Design the moving half of a hand-folded arm joint for a spraying drone; 33,600 are needed each year.

Datum: the middle of the joint faces, x outward along the arm, y toward the folding side, z along the pin.
- Fixed half: its ears, rounded to a radius of 9 mm about the pin, stand 9.5 to 15 mm above and below the middle, on an 8 mm pin at y = 11. This half turns 127.5° about it. Beyond the pin, the fixed half's face is cut back 64.25° from the joint plane.
- Arm: a carbon tube, 40 mm outside and 36 inside, from x = 29 outward. It has one countersunk hole for an M3 screw at x = 52, above or below.
- Locking collar: it slides over this part with a bore of 46.4 mm up to x = 12 and 41.5 mm beyond, and pulls inward on whatever it meets at x = 12.
- An 8 mm hose and three leads pass through.
- In flight the collar, not the pin, must carry the load: 185 N of lift, 493 mm out.
- Dust and spray mist.

Everything follows from letting the collar do the work. It needs a square step to pull on, so the nose is 46.1 mm up to x = 12 and drops to a 41.4 mm neck: a shoulder 2.35 mm high round about three quarters of the circle. The rest is cut away so that the arm can fold. Two inner ears hold bronze bushes with 0.1 mm of play on the pin, so the faces seat before the pin is loaded.

A spigot, 44 mm long and 35.84 mm across, goes into the tube and leaves 0.08 mm a side for adhesive. One M3 screw backs up the bond, and threads on both sides suit either hand of arm. At the spigot's base the bore is 28 mm and the moment 86 N m. Over 2,840 mm³ that is 30 MPa, low for cast A380.

Die casting gives the hollow, eared shape. Spigot, neck and shoulder are then turned in one chucking so that tube and collar line up, and the bushes' seat is reamed in a jig.

The part in CadQuery (millimetres):

```python
"""Arm root."""

import math
import cadquery as cq

ARM_SWEEP = 52.5
TUBE_BORE = 36
FOLD = 180 - ARM_SWEEP
PIN_OFFSET = 11
KNUCKLE_R = 9
OUTER_EARS, INNER_EARS = (9.5, 15), (3.5, 9)
HINGE_BORE = 35.2
CABLE_BORE = 28
NOSE_D = 46.1
LOCK_SHOULDER, ROOT_NECK_D = 12, 41.4  # the collar is a union nut: it pulls on this shoulder of the root, and so presses the joint faces together
ROOT_FLANGE, SPIGOT_LENGTH, SPIGOT_SCREW = 29, 44, 52
BUSH_D = 10
PRESS = 0.03  # under the size of a pin or bush
SCREW_D = 3


def tan(degrees):
    return math.tan(math.radians(degrees))


def turned(profile):
    """(x, radius) points, revolved about the x axis."""
    return cq.Workplane("XY").polyline(profile).close().revolve(360, (0, 0, 0), (1, 0, 0))


def flared(y, z, width, height, x0, x1):
    """A block around (y, z) that widens from x0 to x1 by a draft of 1 degree."""
    wider = 2 * abs(x1 - x0) * tan(1)
    return (
        cq.Workplane("YZ", origin=(x0, y, z))
        .rect(width, height)
        .workplane(offset=x1 - x0)
        .rect(width + wider, height + wider)
        .loft(ruled=True)
    )


def hinge_relief():
    """From the pin along the face that is cut back, so that the arm can fold."""
    angle = math.radians(FOLD / 2 + 0.5)
    return 40 * math.sin(angle), PIN_OFFSET + 40 * math.cos(angle)


def hinge_nose(length, ears, other_ears):
    """The cut for half of the knuckle joint, from the joint faces back along x: a tube with two ears, relieved so that the arm can fold."""
    relief = hinge_relief()
    bore_r = HINGE_BORE / 2 + 0.6
    cuts = turned([
        (-12, 0),
        (-12, bore_r),
        (length - 4, bore_r - (length + 8) * tan(1.5)),
        (length - 4, CABLE_BORE / 2),
        (length + 0.5, CABLE_BORE / 2),
        (length + 0.5, 0),
    ])
    cuts = cuts.union(
        cq.Workplane("XY")
        .polyline([(0, -30), (0, PIN_OFFSET), relief, (-20, 40), (-20, -30)])
        .close()
        .extrude(30, both=True)
    )
    cuts = cuts.union(flared(20, 0, 20, 2 * (ears[0] + 1), 14.5, -1))
    for k in (1, -1):
        cuts = cuts.union(
            cq.Workplane("XY", origin=(0, PIN_OFFSET, k * (other_ears[0] - 0.3)))
            .circle(KNUCKLE_R + 0.5)
            .extrude(k * (other_ears[1] - other_ears[0] + 0.6))
        )

    knuckle = (
        cq.Workplane("XY", origin=(0, PIN_OFFSET, 0))
        .circle(KNUCKLE_R)
        .extrude(30, both=True)
        .union(
            cq.Workplane("XY")
            .polyline([(0, PIN_OFFSET), (0, PIN_OFFSET - KNUCKLE_R), (40, PIN_OFFSET - KNUCKLE_R - 1), relief])
            .close()
            .extrude(30, both=True)
        )
    )
    for k in (1, -1):
        ear = flared(15, k * (ears[0] + ears[1]) / 2, 30, ears[1] - ears[0] - 0.3, -10, 40)
        cuts = cuts.cut(knuckle.intersect(ear))
    return cuts


def root_profile():
    r, tip, neck, nose = TUBE_BORE / 2 - 0.08, ROOT_FLANGE + SPIGOT_LENGTH, ROOT_NECK_D / 2, NOSE_D / 2
    return [
        (tip, 0),
        (tip, r - 1),
        (tip - 1, r),
        (ROOT_FLANGE, r),
        (ROOT_FLANGE, neck - 0.5),
        (ROOT_FLANGE - 1, neck),
        (LOCK_SHOULDER, neck),
        (LOCK_SHOULDER, nose - 0.3),
        (LOCK_SHOULDER - 0.3, nose),
        (-KNUCKLE_R, nose),
        (-KNUCKLE_R, 0),
    ]


tip = ROOT_FLANGE + SPIGOT_LENGTH
root = turned(root_profile()).cut(hinge_nose(ROOT_FLANGE, INNER_EARS, (OUTER_EARS[0], 30)))

# cable bore through the spigot, with draft
bore_start = ROOT_FLANGE - 0.5
root = root.cut(turned([
    (bore_start, 0),
    (bore_start, CABLE_BORE / 2),
    (bore_start + tip, CABLE_BORE / 2 + tip * tan(1.2)),
    (bore_start + tip, 0),
]))

# bush in the ears, and the two spigot screws
root = root.cut(cq.Workplane("XY").center(0, PIN_OFFSET).circle((BUSH_D - PRESS) / 2).extrude(30, both=True))
root = root.cut(cq.Workplane("XY").center(SPIGOT_SCREW, 0).circle(SCREW_D / 2).extrude(30, both=True))

result = root
```
